- Joins a solid copper wire, 0.40 to 0.64 mm, to a circuit board without stripping it: the wire is pushed in from above and its insulation is cut.
- Quantity: 1,920,000 a year. Current: 0.5 A.
- Datum: board surface, on the terminal's centre line.
- It stands in a plastic pocket 4.8 x 1.2 mm, set at 45° to the wire, that starts at z 1.5 and is open at the top, z 13. The wire comes to rest on a floor at z 7.5.
- Below the pocket is a seat 1.96 x 0.6 mm through to the board. Its lowest 0.8 mm widens to 2.4 mm.
- The board is 1.6 mm thick with a 1.2 mm plated hole, soldered from below.
- The punch-down tool pushes with up to 150 N, and part of that may reach the terminal.
- The joint must stay tight for years in a dry cabinet.

The joint relies on two legs that stay sprung against the copper, so the terminal is a flat phosphor bronze blade, 0.6 mm thick, tinned for solder and a tight contact. It has no bends, which suits a fast progressive die.

A 0.22 mm gap is wanted, but so thin a punch would break in 0.6 mm strip. The 45° stance solves this. Seen along the wire, the slit's two edges overlap by the strip's thickness, so a 0.91 mm slit leaves (0.91 - 0.6) x cos 45° = 0.22 mm. A 0.40 mm wire is 0.18 mm too wide for it, and a 0.64 mm wire 0.42 mm. The contact force is to be tested.

The slit starts at z 2.6 and gives legs 8.2 mm long and 1.8 mm wide. A V 2.4 mm wide leads the wire in.

The 4.5 mm body rests on the pocket's floor and passes the tool's push to it. The 2.0 mm shank is 0.04 mm tight in its seat, and teeth hook under the step. The tail shows 1.2 mm below the board.

CAD program (FreeCAD, mm):

```python
"""IDC contact."""

from math import cos, radians, tan

import FreeCAD as App
import Part
from FreeCAD import Vector

TAIL_L = 2.8
TOOTH = 0.1
TOOTH_L = 0.7
BLOCK_FLOOR = 1.5
BLADE_T, BLADE_W, BLADE_H, BLADE_ANGLE, SHANK_W, TAIL_W = 0.6, 4.5, 10.8, 45, 2, 0.8
WIRE_GAP, SLIT_Z, VEE_W, VEE_H = 0.22, 2.6, 2.4, 1.4  # the gap that the wire meets between the slanted slit's two edges
SLIT_W = BLADE_T * tan(radians(BLADE_ANGLE)) + WIRE_GAP / cos(radians(BLADE_ANGLE))
BLADE_HALF = [(TAIL_W / 4, -TAIL_L), (TAIL_W / 2, TAIL_W / 2 - TAIL_L), (TAIL_W / 2, 0), (SHANK_W / 2 - TOOTH, 0),
              (SHANK_W / 2 + TOOTH, TOOTH_L), (SHANK_W / 2, TOOTH_L), (SHANK_W / 2, BLOCK_FLOOR),
              (BLADE_W / 2, BLOCK_FLOOR), (BLADE_W / 2, BLADE_H)]
VEE_HALF = [(VEE_W / 2, BLADE_H), (SLIT_W / 2, BLADE_H - VEE_H)]

half = BLADE_HALF + VEE_HALF + [(SLIT_W / 2, SLIT_Z + SLIT_W / 2)]
points = [Vector(x, -BLADE_T / 2, z) for x, z in [(-x, z) for x, z in reversed(half)] + half]
slit_end = Part.Arc(points[-1], Vector(0, -BLADE_T / 2, SLIT_Z), points[0]).toShape()
outline = Part.Wire(Part.makePolygon(points).Edges + [slit_end])
blade = Part.Face(outline).extrude(Vector(0, BLADE_T, 0))

result = blade
Part.show(result)
```
